A round table rises out of a hole in a robot's deck. When it is up, fingers and dirt must not get in beneath it. Design the part that closes the gap. The datum is the table's underside at rest, on its axis.

- Table: 656 mm across, with six M4 threads in its underside on a 594 mm circle at 0, ±42, 138, 180 and 222°.
- Deck: a 664 mm hole, its underside 5 mm above the datum. The deck stays still.
- The table rises 60 mm, with 2 mm of overrun at both ends, and turns endlessly.
- Equipment below leaves 62 mm under the table's rim when the table is at its lowest. Further in, the lip of a fixed drip lid leaves only 55 mm; it reaches out to 321 mm from the axis.
- Light knocks by hand; dry indoor use with occasional drips; 500 a year.

At the top of its overrun the table stands 62 mm up, so the part must hang at least 62 - 5 = 57 mm to stay behind the deck's edge. Below the rim there is room for 62 mm. I make it 59 mm deep. With the table down it reaches past the top of the drip lid's lip, but its inner face is 325 mm from the axis there and passes 4 mm outside the lip.

It is a large, light ring with hardly any load, so I thermoform it from ABS with a 3 mm wall. An injection mould of this size is hard to justify at 500 a year. It is formed in a hollow tool, so the outside is the accurate face. The wall leans 1° to release, from 654 mm at the top to 656 mm at the bottom. That keeps it within 1 mm of the table's rim, apart from a 5 mm rounding at the top, whose groove is too small for a finger, and leaves 4 to 5 mm to the deck's hole.

The middle is routed out to 560 mm. The flange that remains takes six screws through 5.5 mm holes, which give the M4 screws room for the spread of a formed part.

The part in CadQuery (millimetres):

```python
"""Turntable skirt."""

import math
import cadquery as cq

CLEARANCE = 25  # the level at which lean() is zero; it cancels out in this part
DRAFT = 1  # lean of the walls
WALL = 3  # formed ABS covers
GUARD_D, GUARD_H, GUARD_HOLE, GUARD_PCD, GUARD_ANGLES = 654, 59, 560, 594, (-42, 0, 42, 138, 180, 222)  # skirt, flush with the disc so that its rim traps no finger
PASS = {3: 3.4, 4: 4.5, 5: 5.5, 6: 6.6, 8: 9, 10: 11}  # clearance holes, ISO 273


def polar(r, angle):
    return r * math.cos(math.radians(angle)), r * math.sin(math.radians(angle))


def circle_of(d, angles):
    return [polar(d / 2, a) for a in angles]


def lean(z):
    return (z - CLEARANCE) * math.tan(math.radians(DRAFT))


def guard_form(wall, depth):
    """The turntable's skirt before trimming, hanging from z = 0."""
    bottom = GUARD_D / 2 - wall + lean(CLEARANCE + depth)
    top = GUARD_D / 2 - wall + lean(CLEARANCE + wall)
    return (
        cq.Workplane("XZ")
        .polyline([(0, -depth), (bottom, -depth), (top, -wall), (0, -wall)])
        .close()
        .revolve(360, (0, 0, 0), (0, 1, 0))
        .edges(">Z")
        .fillet(5 - wall)
    )


skirt = (
    guard_form(0, GUARD_H)
    .cut(guard_form(WALL, GUARD_H + 5))
    .copyWorkplane(cq.Workplane("XY"))
    .circle(GUARD_HOLE / 2)
    .cutThruAll()
    .copyWorkplane(cq.Workplane("XY"))
    .pushPoints(circle_of(GUARD_PCD, GUARD_ANGLES))
    .hole(PASS[5], 2 * WALL)
)

result = skirt
```
